- What it does: closes the outer face of a robot arm's shoulder joint, where the cables turn from one joint's bore into the next.
- Datum: the joint's bend axis on the link's milled rim; x along the link, z outward.
- Rim outline: an arc of 84.4 mm radius round the axis, drawn in to a neck 116 mm wide that ends at x = 122.
- M4 threads, 9 mm deep, at (−55, ±55.2), (25, ±73.8) and (110, ±51.5).
- Underneath: a 15.4 mm cable bundle crosses a clamp at x = 82 and rises to z = 18.4. Cables also loop up over the axis.
- Loads: knocks from parts and fixtures, and a fitter's hand. The joint swings at up to 170°/s.
- Dry dust; opened for cable service.
- 400 a year.

The cover must be a hollow, crowned shell that survives knocks. At 400 a year a sand-casting pattern suits it better than a steel mould, and A356 fills a 3.5 mm wall.

The crown rises 32 mm above the rim. Inside, that leaves about 28 mm over the axis for the cable loop, and it still clears the bundle at the clamp. Between the screw pockets the curve has no ledge or corner to catch on a fixture.

Six M4 screws sit 6.5 mm in from the edge, each in a pocket 10 mm wide that is open to the outside. A straight key reaches them, and the heads stay within the outline. Under each head a solid boss 5 mm high carries the clamping force to the rim, so the thin shell is not bent. The rim is milled flat.

Inside the cover the bosses widen by 2° a side from 19.3 mm at the rim toward the crown, so that the pattern draws cleanly. If they narrowed by 2° instead, they would undercut the sand by 0.5 mm over their height of up to 15 mm, and drawing the pattern would tear it. The screw pockets have no draft, so they are milled after casting, with a 10 mm cutter.

The model, in FreeCAD:

```python
"""Shoulder link cover."""

import math
import FreeCAD as App
import Part
from FreeCAD import Vector

CLEARANCE = {2.5: 2.7, 3: 3.4, 4: 4.5, 5: 5.5, 6: 6.6, 10: 11}
COVER_WALL, COVER_SEAT, COVER_INSET, COVER_CORNER = 3.5, 5, 6.5, 10

link = dict(head=85, neck=58, tail=122, rim=70, crown=102, screws=(-55, 25, 110), screw=4, blunt=3)


def drill(shape, points, d, depth):
    """Holes that go down from points."""
    return shape.cut([Part.makeCylinder(d / 2, depth, p - Vector(0, 0, depth)) for p in points])


def hoop(poles):
    """A smooth closed section inside its control points."""
    curve = Part.BSplineCurve()
    knots = [float(k) for k in range(len(poles) + 1)]
    curve.buildFromPolesMultsKnots(poles, [1] * len(knots), knots, True, 3)
    return Part.Wire([curve.toShape()])


def waist_arc(link):
    """The hollow arc between head and neck: head radius, arc radius, and x of the arc's centre."""
    head, arc = link["head"] - 0.6, 0.8 * link["head"]
    return head, arc, math.sqrt((head + arc) ** 2 - (link["neck"] + arc) ** 2)


def half_width(link, x, inset=0):
    """Half the width of the pear outline at x."""
    head, arc, centre = waist_arc(link)
    if x >= centre:
        return link["neck"] - inset
    if x > centre * (head - inset) / (head + arc):
        return link["neck"] + arc - math.sqrt((arc + inset) ** 2 - (centre - x) ** 2)
    return math.sqrt((head - inset) ** 2 - x ** 2)


def half_pear(link, inset=0):
    """The +y half of the outline of a cover, from head to tail."""
    head, arc, centre = waist_arc(link)
    touch, neck, tail = centre * (head - inset) / (head + arc), link["neck"] - inset, link["tail"] - inset
    radius = COVER_CORNER - inset
    bevel = radius * (1 - math.sqrt(0.5))
    middle = (touch + centre) / 2
    head_end = Vector(touch, half_width(link, touch, inset), 0)
    neck_start = Vector(centre, neck, 0)
    corner_start, corner_end = Vector(tail - radius, neck, 0), Vector(tail, neck - radius, 0)
    outline = [
        Part.Arc(Vector(inset - head, 0, 0), Vector(0, head - inset, 0), head_end),
        Part.Arc(head_end, Vector(middle, half_width(link, middle, inset), 0), neck_start),
        Part.LineSegment(neck_start, corner_start),
        Part.Arc(corner_start, Vector(tail - bevel, neck - bevel, 0), corner_end),
        Part.LineSegment(corner_end, Vector(tail, 0, 0)),
    ]
    return Part.Wire([piece.toShape() for piece in outline])


def rim_screws(link):
    """x, y and outward angle of each cover screw."""
    slope = lambda x: math.degrees(math.atan(half_width(link, x + 0.5, COVER_INSET) - half_width(link, x - 0.5, COVER_INSET)))
    return [(x, side * half_width(link, x, COVER_INSET), side * (90 + slope(x))) for x in link["screws"] for side in (1, -1)]


def dome(link, inset=0, base=0):
    """The crowned body of a cover, or with an inset the room under it."""
    half = half_pear(link, inset).discretize(Number=31)
    rim = [Vector(p.x, -p.y, 0) for p in half] + half[-2:0:-1]
    height, sections = link["crown"] - link["rim"] - inset - base, []
    for angle in (0, 10, 23, 36, 49, 61, 71, 79, 86):
        rise = math.sin(math.radians(angle))
        across, along = [(1 - rise ** n) ** (1 / n) * (1 - 0.02 * rise) for n in (2.2, 2.2 + (link["blunt"] - 2.2) * (1 - rise ** 3))]
        sections.append(hoop([Vector(p.x * (across + (along - across) * max(p.x, 0) / link["tail"]), p.y * across, base + height * rise) for p in rim]))
    return Part.makeLoft(sections, True, False, False, 8)


def screw_pockets(link, z, width):
    """A slot outline at each screw, running outward from it."""
    r, length = width / 2, 10
    slots = []
    for x, y, angle in rim_screws(link):
        slot = Part.Wire([
            Part.Arc(Vector(0, r, 0), Vector(-r, 0, 0), Vector(0, -r, 0)).toShape(),
            Part.LineSegment(Vector(0, -r, 0), Vector(length, -r, 0)).toShape(),
            Part.Arc(Vector(length, -r, 0), Vector(length + r, 0, 0), Vector(length, r, 0)).toShape(),
            Part.LineSegment(Vector(length, r, 0), Vector(0, r, 0)).toShape(),
        ])
        slot.Placement = App.Placement(Vector(x, y, z), App.Rotation(Vector(0, 0, 1), angle))
        slots.append(slot)
    return slots


def cover_skin(link):
    below = Part.makeBox(400, 400, 20, Vector(-200, -200, -20))
    return dome(link, 0, -2.5).cut(below)


def cover_room(link):
    """The hollow of a cover, with a boss left behind each screw"""
    width, height = 2 * link["screw"] + 11, 34
    top_width = width + 2 * height * math.tan(math.radians(2))  # wider toward the crown, to draw from the sand
    ends = zip(screw_pockets(link, -4, width), screw_pockets(link, -4 + height, top_width))
    bosses = [Part.makeLoft([bottom, top], True, True) for bottom, top in ends]
    return dome(link, COVER_WALL, -3).cut(bosses)


cover = cover_skin(link).cut(cover_room(link))
pockets = screw_pockets(link, COVER_SEAT, 2 * link["screw"] + 2)
cover = cover.cut([Part.Face(slot).extrude(Vector(0, 0, 30)) for slot in pockets])  # milled after casting
cover = drill(cover, [Vector(x, y, COVER_SEAT) for x, y, _ in rim_screws(link)], CLEARANCE[link["screw"]], COVER_SEAT)

result = cover.removeSplitter()
Part.show(result)
```
